By hand, this knob clamps and seals the lid of a centrifuge rotor. Zero is the top of a 1 mm slip washer, 35.5 to 46 mm across, on which it bears.

Going down: a 31 x 2 face O-ring in a 35.2 mm recess with its floor at -4.1; a 25.2 mm lid bore, the lid's underside at -8.5; a steel socket with a 22.1 mm seal bore from -46 to -54, then M20 x 2.5 from -55 to -81. Unscrewing must vent the lid first, then lift it after 1.25 mm.

A 12 mm shaft passes through. Its head, at +14.6, squeezes a 5.6 mm stack of 25 mm disc springs and shims with 1,800 N. Its cross pin, top at -93, must stop against this part after rising 16 mm. A round knob's rim overhangs from +26.6.

Torque is 5 N m. Washed, autoclaved; 500 a year.

Grip, seals and screw all sit on one axis, so it is one turned piece of 7075-T6 with milled lobes, hard anodised against wear in the steel thread.

Six lobes, 83 mm over the tips and 65 mm at the hollows, bring 5 N m down to 120 N at one tip. The head is 18 mm tall, 8.6 mm below the round knob's rim. A 26 mm recess, 9 mm deep, takes the springs.

A 35 mm face standing 2.5 mm below the seat squeezes the face O-ring by 0.4 mm; a sixth of a turn frees it. The 25 mm journal has a circlip groove, placed so that a circlip and a 1 mm washer meet the lid after half a turn.

The 22 mm stem carries its own O-ring, squeezed 20%. The M20 thread is 20 mm long and ends at -77, where the cross pin stops. Its 16.4 mm relief is the thinnest section: 5 N m twists it to about 8 MPa.

CAD program (CadQuery, mm):

```python
"""Lid knob."""

from math import atan2, cos, degrees, radians, sin, tan
import cadquery as cq

HEIGHT = 160
KNOB_SEAL_BORE = 31
STEM_CORD = 2
STEM_GLAND = 1.6
STEM_GROOVE_W = 2.8
CLOSE_PLAY = 0.1
LOBES, LOBE_TIP_D, LOBE_ROOT_D, LOBE_R, KNOB_H, KNOB_EDGE = 6, 83, 65, 8, 18, 1
BOSS_D, BOSS_H, SPRING_SEAT_D, SPRING_SEAT_DEPTH = 48, 1, 26, 9
SEAL_FACE_D, SEAL_FACE_H = KNOB_SEAL_BORE + 2 * STEM_CORD, 2.5  # presses the knob's O-ring, and centres the thrust washer
JOURNAL_D, JOURNAL_L, STEM_D, STEM_L, STEM_BORE, STEM_LEAD_IN = 25, 14, 22, 77, 12.2, 1
LID_THREAD, LID_PITCH, LID_THREAD_L, RELIEF_D, RELIEF_W = 20, 2.5, 20, 16.4, 4  # M20
STEM_HOLE, STEM_SEAL_Z = STEM_D + CLOSE_PLAY, 120.5
LID_T = 8
DISH_Z = 0.5
WASHER_T = 1
JACK_GAP = LID_PITCH / 2
RING_T, RING_GROOVE_D, RING_GROOVE_W = 1.2, 23.9, 1.3  # DIN 471 25 x 1.2: stays on to 25000 rpm, comes off with pliers
SHIM_T = 1
KNOB_Z = HEIGHT + LID_T + WASHER_T
JACK_WASHER_Z = HEIGHT + DISH_Z - JACK_GAP - SHIM_T


def run(rise, angle):
    return rise * tan(radians(angle))


def polar(r, angle):
    return r * cos(radians(angle)), r * sin(radians(angle))


def lobe_hollow():
    """Distance and radius of the arc that joins two lobes."""
    tip, root, c = LOBE_TIP_D / 2 - LOBE_R, LOBE_ROOT_D / 2, cos(radians(180 / LOBES))
    radius = (root**2 + tip**2 - 2 * root * tip * c - LOBE_R**2) / (2 * (LOBE_R - root + tip * c))
    return root + radius, radius


def stem_outside():
    shoulder, thread_top = -STEM_L + LID_THREAD_L + RELIEF_W, -STEM_L + LID_THREAD_L
    return [(RELIEF_D / 2, -STEM_L), (LID_THREAD / 2, -STEM_L + (LID_THREAD - RELIEF_D) / 2), (LID_THREAD / 2, thread_top), (RELIEF_D / 2, thread_top),
            (RELIEF_D / 2, shoulder), (STEM_D / 2 - STEM_LEAD_IN, shoulder), (STEM_D / 2, shoulder + STEM_LEAD_IN),
            (STEM_D / 2, -JOURNAL_L - run((JOURNAL_D - STEM_D) / 2, 60)), (JOURNAL_D / 2, -JOURNAL_L), (JOURNAL_D / 2, -SEAL_FACE_H),
            (SEAL_FACE_D / 2, -SEAL_FACE_H), (SEAL_FACE_D / 2, 0), (BOSS_D / 2, 0), (BOSS_D / 2, BOSS_H)]


def stem_grooves():
    """Root diameter, lower side and width of the O-ring's groove and of the snap ring's."""
    return [(STEM_HOLE - 2 * STEM_GLAND, STEM_SEAL_Z - STEM_GROOVE_W / 2 - KNOB_Z, STEM_GROOVE_W), (RING_GROOVE_D, JACK_WASHER_Z - RING_T - KNOB_Z, RING_GROOVE_W)]


distance, radius = lobe_hollow()
tip = cq.Vector(LOBE_TIP_D / 2 - LOBE_R, 0)
touch = tip + (cq.Vector(*polar(distance, 180 / LOBES)) - tip).normalized() * LOBE_R
touch_r, touch_angle = touch.Length, degrees(atan2(touch.y, touch.x))

outline = cq.Workplane("XY", origin=(0, 0, BOSS_H)).moveTo(*polar(touch_r, -touch_angle))
for i in range(LOBES):
    angle = i * 360 / LOBES
    outline = (
        outline
        .threePointArc(polar(LOBE_TIP_D / 2, angle), polar(touch_r, angle + touch_angle))
        .threePointArc(polar(distance - radius, angle + 180 / LOBES), polar(touch_r, angle + 360 / LOBES - touch_angle))
    )
knob = outline.close().extrude(KNOB_H - BOSS_H).faces(">Z").edges().fillet(KNOB_EDGE)

stem = (
    cq.Workplane("XZ")
    .polyline([(0, -STEM_L), *stem_outside(), (0, BOSS_H)])
    .close()
    .revolve(360, (0, 0, 0), (0, 1, 0))
)
for root, z, width in stem_grooves():
    stem = stem.cut(cq.Workplane("XY", origin=(0, 0, z)).circle(root / 2 + STEM_CORD).circle(root / 2).extrude(width))

result = (
    knob.union(stem)
    .faces(">Z")
    .workplane(origin=(0, 0, KNOB_H))
    .cboreHole(STEM_BORE, SPRING_SEAT_D, SPRING_SEAT_DEPTH)
)
```
